- One half of a tail fin on a small unmanned aircraft; a second half with the servo joins it at x = 0. Four a year, two for each aircraft.
- Datum: x along the span, y aft from the pod's end, z across the fin, in mm.
- The pod ends with a radius of 24 at y = 0. Its 15.875 mm boom reaches in to y = 105 along the y axis. A 2.9 mm tapping screw crosses it at y = 12, and its tip ends in this half.
- Two 6 x 160 carbon rods at y = 160 and 285 run half in each half.
- The rudder is 11 thick and reaches x = 172. It hinges at y = 322 on flat hinges, 19 x 35 x 1, at x = 50 and 135.
- The servo's arm turns at x = 0, between y = 215 and 251, and needs 2.5 of room.
- A flat lead plug, 8 x 2.7, passes from boom to servo.
- At least 0.03 m² ahead of the hinge. On one of the two, a skid at the tip can put 6.4 N m into the root. Full sun.

The fin is a light hollow shape with many seats inside, made four times a year. I print it in ASA, which stands the sun, upright on its flat root, so that the layers follow the aerofoil.

The leading edge sweeps from y = 4 at the root to 268 at the tip, and the thickness falls from 19 to 11.5. That gives 0.033 m² ahead of the hinge. A half-round fairing carries the pod's line on and fades out by y = 235.

The skin is about 0.9 mm thick, so loads go into blocks left inside: round the boom, both rods and each hinge. Under the skid's 6.4 N m, the two 6 mm rods alone would see 6,400 / 42 = 152 MPa, which carbon bears.

The boom's socket is half of a 16.1 mm teardrop, whose point prints cleanly. A pad at the screw bears on the boom, with a 2.4 mm pilot hole beyond it. A shallow recess frees the servo's arm, and half of a 9.5 x 3.6 duct takes the plug. The hollow's outer end is pitched at 45° for printing.

The model, in CadQuery:

```python
"""Plain fin half."""

import math
import cadquery as cq

sin = lambda degrees: math.sin(math.radians(degrees))
GLUE, PLAY = 0.15, 0.2  # bond line; play of tabs, tubes and pins in plywood and prints
WALL = 0.9  # printed wall
RUDDER_HINGES = (50, 135)
HINGE = (19, 35, 1)
HINGE_GAP = 0.5
HORN = 25
RUDDER_ARM = 15
ROD = 80
SERVO, SERVO_X, SERVO_Y, SERVO_LUGS = (30, 35.5), -20, -9.25, 44.5
RUDDER_SERVO_T = 10
RUDDER_SERVO_Z = -2
COVER = (32, 55)
FIN_Y = 1400
FAIRING_ROWS = ((0, 24), (70, 19.5), (150, 12.5), (235, 4.5))
FIN_ROWS = ((0, 4, 19), (160, 236, 12.5), (172, 268, 11.5))  # (span, leading edge, thickness)
FIN_HINGE_Y = 322
RUDDER_T = 11
BOOM_D = 15.875
BOOM_YS = (1086, 1505)
BOOM_SCREW_Y = 12
BOOM_SCREW_X = -15
FIN_ROD = (6, 160)
FIN_ROD_YS = (160, 285)
FIN_WEB_YS = (225, 285)
FIN_DUCT, FIN_DUCT_ROWS, PLUG_WAY = (9.5, 3.6), ((150, 6), (165, 6), (220, 3), (232, 3)), 13  # a servo's plug, 8 x 2.7, passes them; rows are (y, z)
FIN_SPAN = FIN_ROWS[-1][0]
reach = lambda servo_z, arm, horn: math.sqrt(ROD**2 - (horn + servo_z - arm) ** 2)  # from a servo's axis to the hinge that it works
RUDDER_REACH = reach(RUDDER_SERVO_Z, RUDDER_ARM, HORN)


def spindle(rows, inset=0):
    """A round body along y through rows of (y, radius)."""
    line = [(r - inset, y) for y, r in rows]
    return (
        cq.Workplane("XY")
        .spline(line)
        .lineTo(0, line[-1][1])
        .lineTo(0, line[0][1])
        .close()
        .revolve(360, (0, 0), (0, 1))
        .rotate((0, 0, 0), (0, 1, 0), 60)
    )


def turned(*outline):
    """A round piece about z from its (radius, z) corners."""
    return cq.Workplane("XZ").polyline(outline).close().revolve(360, (0, 0), (0, 1))


def hinge_slots(xs, y):
    """The room for flat hinges, 19 x 35 x 1."""
    length = HINGE[0] + 2 * PLAY
    points = [(x, y) for x in xs]
    leaves = cq.Workplane("XY").pushPoints(points).box(length, HINGE[1] + 1, HINGE[2] + PLAY)
    for x in xs:
        leaves = leaves.union(cq.Workplane("YZ", origin=(x, y, 0)).circle(1.8).extrude(length / 2, both=True))
    return leaves


def hinge_block(x, y):
    """A block for a hinge, sloped to print between both skins."""
    w = HINGE[0] / 2 + 1.5
    side = [(w + 8, 8), (w, 0), (w + 8, -8)]
    return (
        cq.Workplane("XZ", origin=(x, y, 0))
        .polyline([*side, *((-x, z) for x, z in side[::-1])])
        .close()
        .extrude(HINGE[1] / 2 + 2, both=True)
    )


def gables(x):
    """Pitched ends for a room, at x each way, so that they print without support."""
    return (
        cq.Workplane("XZ")
        .polyline([(x, 0), (x - 40, 40), (40 - x, 40), (-x, 0), (40 - x, -40), (x - 40, -40)])
        .close()
        .extrude(400, both=True)
    )


def teardrop(d, length):
    """A bore along y from the origin: a circle with two points along x, which prints lying."""
    k = d / 2 * sin(45)
    return (
        cq.Workplane("XZ")
        .moveTo(k, k)
        .threePointArc((0, d / 2), (-k, k))
        .lineTo(-2 * k, 0)
        .lineTo(-k, -k)
        .threePointArc((0, -d / 2), (k, -k))
        .lineTo(2 * k, 0)
        .close()
        .extrude(-length)
    )


either = lambda xs: [hand * x for hand in (1, -1) for x in xs]
LUGS = [(0, SERVO_Y + d) for d in (-SERVO_LUGS / 2, SERVO_LUGS / 2)]


def fin_section(x, le, thick, inset):
    """A symmetric section from its leading edge to the hinge."""
    half, last, chord = thick / 2, RUDDER_T / 2, FIN_HINGE_Y - HINGE_GAP - le
    rows = ((0.0225, 0.38 * half), (0.1225, 0.8 * half), (0.36, half), (0.64, 0.75 * half + 0.25 * last), (1, last))
    line = [(le + 3 * inset, 0), *((le + s * chord + (3 - 4.3 * s) * inset, z - inset * (1 - 0.3 * (s < 0.1))) for s, z in rows)]
    sides = [
        cq.Edge.makeSpline([cq.Vector(x, y, side * z) for y, z in line], parameters=[0, *(math.sqrt(s) for s, _ in rows)])
        for side in (1, -1)
    ]
    return cq.Wire.assembleEdges([sides[0], cq.Edge.makeLine(sides[0].endPoint(), sides[1].endPoint()), sides[1]])


def fin_body(inset):
    """The fin's body from tip to tip, without its fairing."""
    rows = [(-x, *rest) for x, *rest in FIN_ROWS[:0:-1]] + list(FIN_ROWS)
    return cq.Workplane(obj=cq.Solid.makeLoft([fin_section(*row, inset) for row in rows], True))


RUDDER_SERVO_AT = (SERVO_X, FIN_HINGE_Y - RUDDER_REACH, RUDDER_SERVO_Z)


def fin():
    """A whole fin, lying level: x is its span and y runs aft from the pod."""
    socket = BOOM_YS[1] - FIN_Y
    bay_x, bay_y, bay_z = SERVO_X, RUDDER_SERVO_AT[1] + SERVO_Y, RUDDER_SERVO_Z

    room = (
        fin_body(WALL)
        .intersect(gables(FIN_SPAN - WALL))
        .union(spindle(FAIRING_ROWS, 1))
        .cut(cq.Workplane("XY").box(80, 4, 60))
        .cut(cq.Workplane("XY").box(80, 2 * BOOM_SCREW_Y + 12, 12))
        .cut(cq.Workplane("XY").pushPoints([(0, y) for y in FIN_WEB_YS]).box(2 * FIN_SPAN, 1.1, 40))
        .cut(teardrop(BOOM_D + 2.6, socket + 2))
        .cut(cq.Workplane("XY", origin=(0, socket, 0)).box(24, 4, 60))
        .cut(cq.Workplane("XY").pushPoints([(0, y) for y in FIN_ROD_YS]).box(FIN_ROD[1] + 8, FIN_ROD[0] + 2.2, 40))
        .cut(cq.Workplane("XY", origin=(bay_x + 2.5, bay_y, bay_z)).box(COVER[0] + 9, COVER[1] + 3, 40))
    )
    for x in either(RUDDER_HINGES):
        room = room.cut(hinge_block(x, FIN_HINGE_Y))

    body = fin_body(0).union(spindle(FAIRING_ROWS)).cut(room)
    body = body.cut(teardrop(BOOM_D + PLAY, socket + PLAY))

    # pads that the screw draws onto the boom
    pads = [(x, BOOM_SCREW_Y) for x in either([(BOOM_D + PLAY) / 2 + 2])]
    body = body.union(cq.Workplane("XY").pushPoints(pads).box(4, 8, 7.5))
    body = body.cut(teardrop(PLUG_WAY, socket + 3))

    # the duct from the servo to the room for its lead's slack
    duct = [(y, z + side * FIN_DUCT[1] / 2) for side in (-1, 1) for y, z in FIN_DUCT_ROWS[::-side]]
    body = body.cut(cq.Workplane("YZ").polyline(duct).close().extrude(FIN_DUCT[0] / 2, both=True))

    r, end = FIN_ROD[0] / 2 + GLUE, FIN_ROD[1] / 2 + PLAY
    rod = turned(
        (0, 0.5 - end - r), (0.5, 0.5 - end - r), (r, -end), (r, end), (0.5, end + r - 0.5), (0, end + r - 0.5)
    ).rotate((0, 0, 0), (0, 1, 0), 90)
    for y in FIN_ROD_YS:
        body = body.cut(rod.translate((0, y, 0)))

    body = (
        body.cut(cq.Workplane("XY", origin=(bay_x, bay_y, bay_z + 1)).rect(COVER[0] + 1, COVER[1] + 0.6).extrude(-20))
        .cut(
            cq.Workplane("XY", origin=(bay_x + 2.5, bay_y, bay_z + RUDDER_SERVO_T / 2 + PLAY))
            .rect(SERVO[0] + 6, SERVO[1] + 0.6)
            .extrude(-20)
        )
        .cut(cq.Workplane("XY", origin=(-1, bay_y, FIN_DUCT_ROWS[-1][1] + 2.9)).rect(7, SERVO[1] + 0.6).extrude(-24))
        .cut(cq.Workplane("XY", origin=RUDDER_SERVO_AT).pushPoints(LUGS).circle(1.8 / 2).extrude(6.4))
        .cut(cq.Workplane("YZ", origin=(0, BOOM_SCREW_Y, 0)).circle(2.4 / 2).extrude(21))
        .cut(cq.Workplane("YZ", origin=(0, BOOM_SCREW_Y, 0)).circle(3.2 / 2).extrude(-30))
        .cut(cq.Workplane("YZ", origin=(BOOM_SCREW_X, BOOM_SCREW_Y, 0)).circle(6.2 / 2).extrude(-30))
    )
    return body.cut(hinge_slots(either(RUDDER_HINGES), FIN_HINGE_Y))


half = cq.Workplane("XY").box(2 * FIN_SPAN, 800, 100, centered=(False, True, True))

result = fin().intersect(half)
```
